- Closes the charging port in the belly of a cat toy against hair and lint. The owner opens it with a fingernail, and it must stay attached when a cat pulls with 30 N.
- Datum: centre of the window, on the belly's outer face; Z into the toy, in mm.
- Window: 13.4 x 9.4, corners R2.2, in a floor 1.3 thick. On one long side it runs on as a way 8.4 wide, which ends 7 from the centre. The opposite edge has a notch for the fingernail in the belly's outer face, 4.4 wide and 0.9 deep.
- Socket: USB Type-C, mouth 8.34 x 2.56 at Z 1.3. Its tongue starts 1.75 deeper.
- Anchor: a post on the floor, 11 from the centre toward the way; 4.8 across for its first 2.2, slimmer above. A board screwed on top later closes it off.
- Nothing may stand proud of the belly.
- Yearly quantity: 200,000.

The flap has to bend at every charge and still hold a cat's pull, so it is one piece of silicone, pressed in a shut mould.

The lid is 13 x 9 mm, 0.2 mm clear all round, and 1.3 mm thick, so it lies flush. A plug on its back, 0.3 mm larger than the socket's mouth, holds it shut. It is 1.4 mm high and ends 0.35 mm short of the tongue.

A strap 8 mm wide and 1.3 mm thick steps up on to the floor and ends in an eye. At 30 N it sees 30/10.4 = 2.9 MPa. The eye is 9.4 mm across with a 4.72 mm hole, a slight stretch on the post, and its two sides together have about the strap's section. Once the board is on, the eye can't lift off.

The part in build123d (millimetres):

```python
"""Port flap."""

from build123d import *

WALL = 1.3
FLAP = (13, 9)
FLAP_T = WALL
FLAP_GRIP = 0.3
TETHER_W = 8
TETHER_STEP = 6.8
TETHER_L = 11
TETHER_EYE = (9.4, 4.72, 2.2)
USB_MOUTH = (8.34, 2.56)
STANDING = (Align.CENTER, Align.CENTER, Align.MIN)


def bore(x, y, z0, z1, d, lead_in=0.2):
    """A straight hole from z0 to z1, with a lead-in at z0."""
    with Locations(Plane((x, y, z0), x_dir=(1, 0, 0), z_dir=(0, 0, z1 - z0))):
        Cylinder(d / 2, abs(z1 - z0), align=STANDING, mode=Mode.SUBTRACT)
        Cone(d / 2 + lead_in, d / 2, lead_in, align=STANDING, mode=Mode.SUBTRACT)


def flap_face(more):
    """Outline of the port flap and of its strap as far as the step, grown by more."""
    with BuildSketch() as face:
        RectangleRounded(FLAP[0] + 2 * more, FLAP[1] + 2 * more, 2 + more)
        Rectangle(TETHER_W + 2 * more, TETHER_STEP + min(more, 0.2), align=(Align.CENTER, Align.MIN))
    return face.sketch


with BuildPart() as flap:
    extrude(flap_face(0), FLAP_T)
    with BuildSketch(Plane.XY.offset(FLAP_T)):  # plugs the USB Type-C mouth, short of its tongue
        SlotOverall(USB_MOUTH[0] + FLAP_GRIP, USB_MOUTH[1] + FLAP_GRIP)
    extrude(amount=1.4)
    chamfer(flap.edges().group_by(Axis.Z)[-1], 0.3)
    with BuildSketch(Plane.XY.offset(FLAP_T)):  # the strap steps up on to the floor
        with Locations((0, TETHER_STEP - 1.8)):
            Rectangle(TETHER_W, TETHER_L - TETHER_STEP + 1.8, align=(Align.CENTER, Align.MIN))
    extrude(amount=FLAP_T)
    outside, inside, height = TETHER_EYE
    with Locations((0, TETHER_L, FLAP_T)):
        Cylinder(outside / 2, height, align=STANDING)
    bore(0, TETHER_L, FLAP_T, FLAP_T + height, inside, 0.4)

result = flap.part
```
